Three cables run down the flat back of a meat saw's column, and two of these pieces, 2,000 a year, press them to it above and below a bracket that is often taken off. Measured from the middle between two M4 threads 42 mm apart in the column, the cables lie at 10.5 mm left (5 mm thick), 1.5 mm left (8.5 mm) and 9 mm right (8.5 mm), in line with a duct through the bracket, whose edge is 9 mm from the line of the threads. The cables must keep their places when the bracket is off, their sheaths must not be cut, and the area is washed daily with hot water and detergent.

One bar across all three cables keeps each in its own groove. It is black acetal, milled from a block: it doesn't rust or soften in the wash, and its edges are kinder to a sheath than sheet metal.

Each groove is as wide as its cable but 0.5 mm shallower, so tightening the screws squeezes the cable by that much and no more, because the bar then lies on the column. The grooves have round bottoms to match. At least 2 mm of plastic stands between neighbours, and 6 mm lies behind the thick cables.

The bar is 54 mm long, 14 mm deep and 12 mm high. That height leaves 3 mm to the bracket, enough to lift it off without rubbing. Two 4.5 mm holes take the M4 screws, and the outer corners are rounded to 2 mm.

The model, in FreeCAD:

```python
"""Cable cleat."""

import FreeCAD as App
import Part
from FreeCAD import Vector

CABLE_D = 8.5
LEAD_D = 5
CLEAT = (54, 14, 12)
CLEAT_PITCH = 42
CLEAT_SQUEEZE = 0.5
RUNS = {"motor": (9, CABLE_D), "cord": (-1.5, CABLE_D), "door": (-10.5, LEAD_D)}  # each cable's place across the bracket's duct, and its size


def cable_slot(x, d):
    r = d / 2
    top = d - CLEAT_SQUEEZE
    z = -CLEAT[2] / 2
    a = Vector(x + r, 0, z)
    b = Vector(x + r, top - r, z)
    c = Vector(x - r, top - r, z)
    e = Vector(x - r, 0, z)
    wire = Part.Wire([
        Part.LineSegment(a, b).toShape(),
        Part.Arc(b, Vector(x, top, z), c).toShape(),
        Part.LineSegment(c, e).toShape(),
        Part.LineSegment(e, a).toShape(),
    ])
    return Part.Face(wire).extrude(Vector(0, 0, CLEAT[2]))


# presses the cables to the column, in line with the duct, when the bracket is off too
cleat = Part.makeBox(*CLEAT, Vector(-CLEAT[0] / 2, 0, -CLEAT[2] / 2))
corners = [
    e for e in cleat.Edges
    if abs(e.CenterOfMass.y - CLEAT[1]) < 1e-6 and abs(e.CenterOfMass.z) < 1e-6
]
cleat = cleat.makeFillet(2, corners)

for x, d in RUNS.values():
    cleat = cleat.cut(cable_slot(x, d))

for x in (-CLEAT_PITCH / 2, CLEAT_PITCH / 2):
    cleat = cleat.cut(
        Part.makeCylinder(4.5 / 2, CLEAT[1] + 2, Vector(x, -1, 0), Vector(0, 1, 0))
    )

result = cleat
Part.show(result)
```
